Half a hinge: it carries the round hatch of a vacuum tube, which is opened by hand to change a seed crystal.

Datum: the pin's axis, upright along y, at x = 0, z = 12.5. The hatch's centre is at x 207; z = 0 is the sealing face.

- Seat, for a permanent joint: a flat steel edge at x 37, from z -28 to 0, 146 wide.
- Hatch: 25 thick (z 0 to 25), about 30 kg. Its knuckle is 80 wide and 25 across.
- Pin 12 x 140, held fast in this part; the hatch turns on it.
- Shut, the hatch's rim comes within 17 of the pin and must not be touched.
- The hatch must stop at 90°. Someone may then push on with 100 N, 436 from the pin.
- Clean room air, wiped with alcohol.
- 200 a year.

The stop decides the shape. Open at 90°, the hatch's outer face lies 12.5 mm behind the pin. A back wall there meets it, and no separate stop is needed. The wall ends 14.5 mm beyond the pin, so a push of 100 N at 436 mm becomes 3 kN. On a wall 12.2 mm thick at its root, 80 mm wide and 33 mm high that gives 50 MPa, without counting the help of the cheeks.

The slot is 80.4 mm wide, leaving the knuckle 0.2 mm on each side. Behind the knuckle the wall is milled 0.3 mm deeper, from the slot's floor up to z 22. A plain wall leaves nothing there: the knuckle's radius is 12.5 mm, and so is the wall's distance from the pin's axis, so a knuckle or a pin hole 0.1 mm out makes the hatch bind. The cutter rounds the relief's upper corners to 6.5 mm; in a relief that ends at z 18 they leave the knuckle's ends only 0.01 mm. The land above, 5 mm high, stops the hatch at 90°. The cheeks are just under 30 mm each, and the fork is 140 mm long, like the pin. The pin's hole is reamed 0.03 mm tight through both cheeks in line.

The foot reaches the weld seat only from z -28 to -6 and so stays 6 mm below the shut hatch. The cheeks end at x 15, short of its rim. The fork is milled from 304L bar, which welds to the tube and needs no paint.

CAD program (FreeCAD, mm):

```python
"""Hatch fork. Its back wall stops the open hatch."""

import math

import FreeCAD as App
import Part
from FreeCAD import Vector

PIN_GRIP = 0.03  # a dowel's hole is reamed so much under it

HATCH_T = 25
HATCH_EAR = 207
HATCH_HINGE = 80
HATCH_FLAT = 170

RELIEF = 0.3  # behind the hatch's knuckle
RELIEF_TOP = 22  # the land above it stops the hatch

# Side profile, with the top front corner rounded
r = 12
mid = r * math.sqrt(0.5)
lower = Part.makePolygon([
    Vector(15 - r, -70, 27),
    Vector(-25, -70, 27),
    Vector(-25, -70, -28),
    Vector(HATCH_EAR - HATCH_FLAT, -70, -28),
    Vector(HATCH_EAR - HATCH_FLAT, -70, -6),
    Vector(15, -70, -6),
    Vector(15, -70, 27 - r),
])
corner = Part.Arc(
    Vector(15, -70, 27 - r),
    Vector(15 - r + mid, -70, 27 - r + mid),
    Vector(15 - r, -70, 27),
).toShape()
body = Part.Face(Part.Wire(lower.Edges + [corner])).extrude(Vector(0, 140, 0))

# Room for the hatch's hinge, with a rounded floor
half = HATCH_HINGE / 2 + 0.2
slot = Part.makeBox(20 + HATCH_T / 2, 2 * half, 46, Vector(-HATCH_T / 2, -half, -6))
floor_edges = [e for e in slot.Edges if e.CenterOfMass.z < 0 and abs(e.CenterOfMass.y) > 1]
slot = slot.makeFillet(6.5, floor_edges)

# Relief in the back wall, with the same cutter's corners
relief = Part.makeBox(RELIEF, 2 * half, RELIEF_TOP + 6, Vector(-HATCH_T / 2 - RELIEF, -half, -6))
relief = relief.makeFillet(6.5, [e for e in relief.Edges if e.Length < 1])

pin = Part.makeCylinder((12 - PIN_GRIP) / 2, 140, Vector(0, -70, HATCH_T / 2), Vector(0, 1, 0))

result = body.cut(slot).cut(relief).cut(pin).removeSplitter()
Part.show(result)
```
